Each time a tape drive loads or ejects, a foam wheel should briefly wipe its head drum, worked by a crank that passes anyway. Design the lever that carries the wheel, turning on a 3 mm steel post whose shoulder is 1 mm above the deck and whose clip is at 7.05. From the post, positive to the right and rear, the wheel's 2 mm axle is at (-17.7, -7.5), about 0.7 mm short of touching the drum, whose axis is at (-28, -33); the crank's outer edge sweeps a 22 mm radius about (29.5, -18), between 4.9 and 9.9 mm above the deck. A 0.3 N spring at (-13, -2) pulls rearward, away from the drum, and the deck offers a 3.4 mm hole at (-8.8, -3.1) to limit the swing. Quantity: 20,000 a year.

Forces are tiny, so the lever is moulded in acetal, which runs on the steel post without a bush.

It is a flat bar 1.8 mm thick at the crank's level. On one side it carries the wheel, on the other a bent tail that dips about 2 mm into the crank's path. As the crank passes, the tail is pushed out and the lever turns about 6 degrees. The wheel then moves some 1.4 mm toward the drum: it closes the 0.7 mm gap and presses the foam by about as much again.

A 6 mm hub reaches down to the post's shoulder, so the lever bears on 5.8 mm of post and does not wobble.

A peg moulded under the lever enters the deck's hole. The spring holds it against one side as the rest position, and the other side limits the swing to about 8 degrees. That saves a separate stop. The axle is pressed into a 1.98 mm hole.

CAD program (CadQuery, mm):

```python
"""Cleaner arm, at rest in its place in the drive: x to the right, y to the rear, z up.

The post stands at (19, 139); the deck lies between z = 6.2 and z = 7.4.
"""

import math

import cadquery as cq

DECK_Z = 6.2
DECK_TOP = 7.4
PIN_SEAT = 1.98
CLEANER, CLEANER_WHEEL, CLEANER_TAIL, CLEANER_Z, CLEANER_T = (19, 139), (1.3, 131.5), (39.4, 140.5), 12.4, 1.8
CLEANER_PEG = (CLEANER[0] - 9, CLEANER[1] - 2.5)


def at_z(z):
    return cq.Workplane("XY", origin=(0, 0, z))


def slot(w, *points):
    body = cq.Workplane("XY")
    for (x0, y0), (x1, y1) in zip(points, points[1:]):
        length = math.hypot(x1 - x0, y1 - y0)
        angle = math.degrees(math.atan2(y1 - y0, x1 - x0))
        body = body.union(
            at_z(CLEANER_Z)
            .center((x0 + x1) / 2, (y0 + y1) / 2)
            .slot2D(length + w, w, angle)
            .extrude(CLEANER_T)
        )
    return body


def tapered_rod(d, z, length, centre, taper):
    """A rod that hangs down from z and narrows towards its tip."""
    tip = d / 2 - length * math.tan(math.radians(taper))
    return cq.Workplane(obj=cq.Solid.makeCone(d / 2, tip, length, cq.Vector(*centre, z), cq.Vector(0, 0, -1)))


x, hook = 6, 137

spring_tab = (
    at_z(CLEANER_Z)
    .center(x, hook - 3.5 / 2)
    .rect(4, 3.5)
    .extrude(CLEANER_T)
    .edges("|Z")
    .fillet(0.6)
)

arm = (
    slot(5, CLEANER_WHEEL, CLEANER)
    .union(slot(3, CLEANER, (34, 142.2), CLEANER_TAIL, (44, 143.6)))
    .union(at_z(CLEANER_Z).center(*CLEANER).circle(8 / 2).extrude(CLEANER_T))
    .union(spring_tab)
    .cut(at_z(CLEANER_Z).center(x, hook - 1.8).circle(1.2 / 2).extrude(CLEANER_T))
    .cut(at_z(CLEANER_Z).center(*CLEANER_WHEEL).circle(PIN_SEAT / 2).extrude(CLEANER_T))
    .union(tapered_rod(6, CLEANER_Z, CLEANER_Z - DECK_TOP - 1, CLEANER, taper=1))
    .union(tapered_rod(2.3, CLEANER_Z, CLEANER_Z - DECK_Z - 0.2, CLEANER_PEG, taper=1))
    .cut(at_z(0).center(*CLEANER).circle(3.15 / 2).extrude(20))
)

result = arm
```
